Design the small roller that carries an indoor toy robot on its track. A robot has eight, which makes 400,000 a year, so its cost counts.

It turns on a fixed ABS post that tapers from 4.6 to 4.4 mm in diameter, between two shoulders 8.4 mm apart. Use the middle between the shoulders as datum. The shoulders are the ends of bosses at most 7.3 mm in diameter, on walls that stand 8 mm to each side of the datum. The post's axis is 9 mm above the tips of the track's inner teeth, on which the roller runs. The track is 25.6 mm wide and centred on the datum. On its centre line it has guide lugs 3.0 mm wide, which reach 2.2 mm above the tooth tips. The roller has to let them pass and keep the track from wandering sideways.

Normally each roller carries about 1 N; on an edge one may carry the whole robot, 8 N. It turns at up to 290 rpm, without grease, among dust and carpet fluff.

Running dry on an ABS post calls for acetal, which slides on it with little wear. Pressure is low: 8 N on 4.4 × 8 mm is 0.23 MPa. The bore is 4.8 mm, which leaves at least 0.2 mm on the post, so some dust does not jam it. The hub is 8.0 mm long and has 0.2 mm to each shoulder.

Two 18 mm rims, each 5.3 mm wide, stand 4 mm apart. The lugs pass between them with 0.5 mm on each side, and that guides the track. The rims reach past the shoulders, round the bosses, and end 0.7 mm from the walls. The hub in the gap is 7.4 mm across, well clear of the lugs' tips.

The roller is moulded along its axis, with slides for the gap between the rims. A solid roller would sink and go out of round, so each rim is about 1.5 mm thick on a 1.4 mm web, with five 1 mm ribs. Both sides are alike, so it can be fitted either way round.

The part in CadQuery (millimetres):

```python
"""Road wheel. A twin roller, with the track's lugs between its rims; z = 0 on the track's centre line."""

import cadquery as cq

RIB = 1.4
LEAD_IN = 0.3
WHEEL_GAP = 2.0
ROLLER_D = 18.0
ROLLER_W = 5.3
ROLLER_HUB, ROLLER_HUB_D, ROLLER_BORE = 4.0, 7.4, 4.8  # half its length, its outside and its bore

r, hub, top, web = ROLLER_D / 2, ROLLER_HUB_D / 2, WHEEL_GAP + ROLLER_W, WHEEL_GAP + RIB
bore = ROLLER_BORE / 2

spoke = (
    cq.Workplane("XZ")
    .polyline([(hub - 0.3, web - 0.4), (r - 1, web - 0.4), (r - 1, top - 1.5), (hub + 0.7, web + 0.3), (hub - 0.3, web + 0.3)])
    .close()
    .extrude(0.5, both=True)
)

# one roller, with a lead-in at the end of its bore
wheel = (
    cq.Workplane("XZ")
    .polyline([
        (bore, 0), (hub, 0), (hub, WHEEL_GAP - 0.1), (r, WHEEL_GAP),
        (r - 0.06, top), (r - 1.4, top), (r - 1.5, web), (hub, web),
        (hub - 0.1, ROLLER_HUB), (bore + LEAD_IN, ROLLER_HUB), (bore, ROLLER_HUB - LEAD_IN),
    ])
    .close()
    .revolve(360, (0, 0, 0), (0, 1, 0))
)

# the rim's outer and inner edges
wheel = wheel.edges(">Z").edges(cq.selectors.RadiusNthSelector(-1)).fillet(0.5)
wheel = wheel.edges(">Z").edges(cq.selectors.RadiusNthSelector(0)).fillet(0.4)

for a in range(0, 360, 72):
    wheel = wheel.union(spoke.rotate((0, 0, 0), (0, 0, 1), a))

result = wheel.mirror("XY", union=True)
```
